A cylinder's rod cannot rotate, yet the joint above it must turn freely about the leg. This sleeve is the outer half of the swivel between them. It passes up to 20.4 kN, push and pull, while turning slowly to and fro.

Take the rod fitting's flange as datum. The flange is 90 mm in diameter, has a pilot 51.96 across and 3 high, and sends six M6 screws up on a 74 circle, reaching 12.5 into the sleeve. From above comes a spindle, 25 in diameter, whose shoulder bears at z = 67.25 and which ends at z = 4.75. It carries two taper roller bearings, 25 × 52 × 16.25 with outer rings 13 wide, drawn together by a lock nut 38 across and 10 high at the lower end. Above the bearings the spindle is 45 in diameter, for a seal 45 × 62 × 7. Dusty hall air; 180 pieces a year.

Thrust comes from both sides, so a rib inside the sleeve stands between the two outer rings. One bearing pushes down on it, the other pulls up, and the lock nut sets both. The rib runs from z = 33 to 51. That puts the upper bearing's face at 67.25, where the spindle's shoulder is, and leaves room for the lower bearing and nut above the pilot.

With a 45 mm bore, the rib offers 533 mm² to each ring: 20.4 kN gives 38 MPa. The sleeve is turned from C45, 90 mm in diameter to match the flange and 81 mm high. Its bearing seats are 51.98 mm, a light press fit. The top 7 mm opens to 62 mm for the seal.

Six M6 threads, 16 mm deep, lie in the thick wall, with 8 mm of steel toward the lower seat and 5 mm outside. In pull each screw carries 3.4 kN.

CAD program (CadQuery, mm):

```python
"""Swivel sleeve."""

import math
import cadquery as cq

PITCH = {3: 0.5, 4: 0.7, 5: 0.8, 6: 1, 8: 1.25, 10: 1.5, 12: 1.75}
TAP_DRILL = {3: 2.5, 4: 3.3, 5: 4.2, 6: 5, 8: 6.8, 10: 8.5, 12: 10.2}
LEAD_IN = 0.8  # chamfer on bores and spigots
PRESS = 0.02  # interference of a bearing cup in its N7 seat; its shoulder and the preload hold it
SEAL_W = 7
SLEEVE_D = 90
SLEEVE_H = 81
SLEEVE_CHAMFER = 3
SLEEVE_CIRCLE = 74
SLEEVE_SCREWS = 6
SLEEVE_THREAD = 16
SWIVEL_BEARING = (25, 52, 16.25, 15, 13)  # 30205
SLEEVE_RIB, SLEEVE_RIB_BORE, SLEEVE_SEAL_D = (33, 51), 45, 62


def tap_drill_depth(size, depth):
    return depth + math.ceil(3 * PITCH[size])


def tapped(body, size, depth, circle, count):
    """A blind thread with its tap drill's run-out."""
    for d, deep in ((size, depth), (TAP_DRILL[size], tap_drill_depth(size, depth))):
        holes = cq.Workplane("XY").polarArray(circle / 2, 0, 360, count).circle(d / 2).extrude(deep)
        body = body.cut(holes)
    return body


outer_r = SLEEVE_D / 2
seal_r = SLEEVE_SEAL_D / 2
seat_r = (SWIVEL_BEARING[1] - PRESS) / 2
rib_r = SLEEVE_RIB_BORE / 2
seal_z = SLEEVE_H - SEAL_W

sleeve = (
    cq.Workplane("XZ")
    .polyline(
        [
            (seat_r + LEAD_IN, 0),
            (outer_r, 0),
            (outer_r, SLEEVE_H - SLEEVE_CHAMFER),
            (outer_r - SLEEVE_CHAMFER, SLEEVE_H),
            (seal_r + LEAD_IN, SLEEVE_H),
            (seal_r, SLEEVE_H - LEAD_IN),
            (seal_r, seal_z),
            (seat_r + LEAD_IN, seal_z),
            (seat_r, seal_z - LEAD_IN),
            (seat_r, SLEEVE_RIB[1]),
            (rib_r, SLEEVE_RIB[1]),
            (rib_r, SLEEVE_RIB[0]),
            (seat_r, SLEEVE_RIB[0]),
            (seat_r, LEAD_IN),
        ]
    )
    .close()
    .revolve(360, (0, 0, 0), (0, 1, 0))
)
sleeve = tapped(sleeve, 6, SLEEVE_THREAD, SLEEVE_CIRCLE, SLEEVE_SCREWS)

result = sleeve
```
